On the right front flank of a patrol robot, an ultrasonic sensor must look level and square to the side, although the sheet skin there faces 33° downward and 6° forward. The sensor's body is 38 mm long, 20 mm high and 10 mm deep with 9.5 mm corner radii, and its 3 mm lead leaves from the middle of its back through a 13 mm hole where its axis meets the skin. Measured outward along that axis from the skin, the body's widest edge stands 16.6 mm out and 25 mm above, and mustn't shade the beam; with the sensor's 3 mm nose, nothing may stand out more than 28 mm. Outdoors, 100 a year.

The part is a wedge between a sloping skin and a level sensor, with a compound angle at its foot. Printing in PA12 makes that angle for nothing, where milling would need a tilted set-up for 100 pieces. It is painted and bonded to the skin.

The sensor's seat is 21.6 mm out along the axis, 5 mm beyond the edge above, so the beam starts clear of it. With the sensor's nose the whole reaches 24.6 mm, inside the 28 allowed.

The outside is 44 × 26 mm round a pocket of 38.4 × 20.4 mm, 10 mm deep, which leaves 2.8 mm walls. The skin's plane cuts off the back, so the boss is deeper below than above. At the pocket's upper rear corner about 3 mm of floor remains, and that limits how far the seat could be drawn in. A 6.4 mm bore leads the cable to the hole in the skin.

CAD program (FreeCAD, mm):

```python
"""Right sonar boss. Its origin is on the sensor's axis in the open face, 21.6 mm out from the skin; z points outward, y up and x to the robot's front."""

import math
import FreeCAD as App
import Part
from FreeCAD import Vector

BELT_Z = 453
BELT_X = 338
BELT_Y = 196
SKIRT_Z = 396
SKIRT_X = 312
NOSE_Y = -441
NOSE_X = 200
NOSE_Z = 383
NOSE_WING = 63
NOSE_SWEEP = 14
SONAR_X = 343
SONAR_Y = 199
SONAR_Z = 428
SONAR_POCKET = (38, 20, 10)


def slab(dx, dy, lo, hi, radius):
    """A block of half sizes dx and dy, from lo to hi, its upright edges rounded."""
    box = Part.makeBox(2 * dx, 2 * dy, hi - lo, Vector(-dx, -dy, lo))
    upright = [e for e in box.Edges if e.BoundBox.XLength < 1e-3 and e.BoundBox.YLength < 1e-3]
    return box.makeFillet(radius, upright)


def in_seat(point):
    """A point of the robot in the sensor's frame: z the way it looks, y up, x to the front."""
    x, y, z = point
    return Vector(-SONAR_Y - y, z - SONAR_Z, x - SONAR_X)


def sits_on(shape, facet):
    """Cuts away what lies inside the facet."""
    a, b, c = [in_seat(p) for p in facet]
    n = (b - a).cross(c - a).normalize()
    n = n if n.z > 0 else n * -1
    inside = Part.makeBox(300, 300, 150, Vector(-150, -150, -150))
    inside.Placement = App.Placement(a, App.Rotation(Vector(0, 0, 1), n))
    return shape.cut(inside)


SWEEP = math.tan(math.radians(NOSE_SWEEP))
NOSE_TIP = (NOSE_X + NOSE_WING, NOSE_Y - NOSE_WING * SWEEP, NOSE_Z)
BELT_FRONT = (BELT_X, -BELT_Y, BELT_Z)
SKIRT_FRONT = (SKIRT_X, -98, SKIRT_Z)
CHIN = [BELT_FRONT, NOSE_TIP, SKIRT_FRONT]


def sensor_pocket(size, radius, length):
    w, h, deep = size
    pocket = slab(w / 2 + 0.2, h / 2 + 0.2, -deep, 0, radius)
    bore = Part.makeCylinder(6.4 / 2, length, Vector(0, 0, -length))
    return pocket, bore


def make_sonar_boss(facet):
    length = 60
    boss = slab(22, 13, -length, 0, 12)
    for tool in sensor_pocket(SONAR_POCKET, 9.6, length):
        boss = boss.cut(tool)
    return sits_on(boss, facet)


result = make_sonar_boss(CHIN).removeSplitter()
Part.show(result)
```
